We need the piece that hinges a drone's rear arm. It grips one side of a carbon tube, 40 mm outside, and carries an upright pivot axis 34 mm from the tube's axis.

The pivot runs between two plates 50 mm apart, in two bushes of 10 mm outside diameter whose 1 mm flanges face the plates; leave 0.2 mm to spare in all. On the tube's side the plates end 15 mm from the pivot's axis, so only what lies nearer to the pivot must fit between them. A half ring grips the tube's other side. It meets this piece across a 1 mm gap on the tube's middle plane, with M4 screws 28.5 mm above and below the axis. The tube has a 4 mm cross hole, level with its axis and in line with the pivot, to fix the place.

Lift bends the arm by 119 N m at the pivot; assume the bushes take it all. The arm is folded by hand daily, in rain and spray. Quantity: 4,000 a year.

The moment reaches the pivot as a pair of forces along the tube, so I put the two bushes as far apart as the plates allow. The outer faces are 50 − 2 − 0.2 = 47.8 mm apart. Two links, each 7 mm thick and 16 mm wide, reach from the ring to the pivot. Their middles are 40.8 mm apart, so each takes 119 / 0.0408 = 2.9 kN. About 9 mm from the pivot that bends a link by 26 N m, or 88 MPa on a section of 7 × 16 mm. The 3 mm of metal round the bush is stressed harder, so I take 7075-T6. It is anodised, since bare it would corrode in the spray, and soonest where it touches the carbon.

The profile is constant along the tube, so it is milled from flat bar, and both bush holes are reamed in one line. The ring is 3 mm thick, with flanges 7.5 mm thick tapped M4 for the other half's screws. A reamed hole in the ring takes a 4 mm dowel into the tube, so the saddle can neither slide nor turn.

CAD program (CadQuery, mm):

```python
"""Pivot saddle."""

import math
import cadquery as cq

TUBE_D = 40
BLOCK_HIGH = 47.8
EAR_THICK = 7
BUSH_D = 10
RING_R = 23
RING_GAP = 1
RING_PIN = 34
RING_SCREW_Z = 28.5
SADDLE_LONG = 16
DOWEL_D = 4

SIDES = (-1, 1)

RING_FLANGE, RING_FILLET = 7.5, 3.1


def ring_half():
    """Half a ring on the +y side of the tube. The saddle has two links that reach to the pivot."""
    z, ear = BLOCK_HIGH / 2, RING_SCREW_Z + 4.5
    flange_y = RING_GAP / 2 + RING_FLANGE
    half = [(19, z - EAR_THICK - 9), (25, z - EAR_THICK), (RING_PIN + 8, z - EAR_THICK), (RING_PIN + 8, z), (3, z)]

    flange = (
        cq.Workplane("YZ")
        .center(flange_y / 2, 0)
        .rect(flange_y, 2 * ear)
        .extrude(SADDLE_LONG / 2, both=True)
        .edges("|X")
        .fillet(1)
    )
    links = (
        cq.Workplane("YZ")
        .polyline(half + [(y, -z) for y, z in reversed(half)])
        .close()
        .extrude(SADDLE_LONG / 2, both=True)
        .edges("|X and >Y")
        .fillet(0.5)
        .edges("|X")
        .filter(lambda e: abs(e.Center().y - 25) < 0.01)
        .fillet(5)
    )
    tube = cq.Workplane("YZ").circle(TUBE_D / 2).extrude(SADDLE_LONG, both=True)
    other_half = (
        cq.Workplane("XZ", origin=(0, RING_GAP / 2, 0))
        .rect(2 * SADDLE_LONG, 3 * ear)
        .extrude(RING_R + RING_GAP)
    )

    def inside(edge):
        c = edge.Center()
        on_ring = abs(math.hypot(c.y, c.z) - RING_R) < 0.01 and abs(c.z) > 1
        return on_ring or math.dist((c.y, abs(c.z)), (flange_y, z)) < 0.01

    return (
        cq.Workplane("YZ")
        .circle(RING_R)
        .extrude(SADDLE_LONG / 2, both=True)
        .union(flange)
        .union(links)
        .cut(tube)
        .cut(other_half)
        .edges("|X")
        .filter(inside)
        .fillet(RING_FILLET)
    )


def make_pivot_saddle():
    saddle = ring_half()

    # Tapped holes for the ring screws
    saddle = (
        saddle.copyWorkplane(cq.Workplane("XZ", origin=(0, RING_GAP / 2, 0)))
        .pushPoints([(0, side * RING_SCREW_Z) for side in SIDES])
        .hole(4, RING_FLANGE + 0.5)
    )

    # Pivot bush, through both links
    saddle = (
        saddle.copyWorkplane(cq.Workplane("XY", origin=(0, RING_PIN, BLOCK_HIGH / 2)))
        .cskHole(BUSH_D, BUSH_D + 0.6, 90)
    )

    # The dowel in the middle sets the saddle on its tube, along it and round it.
    return (
        saddle.copyWorkplane(cq.Workplane("XZ", origin=(0, TUBE_D / 2 - 1, 0)))
        .hole(DOWEL_D - 0.02, 7)
    )


result = make_pivot_saddle()
```
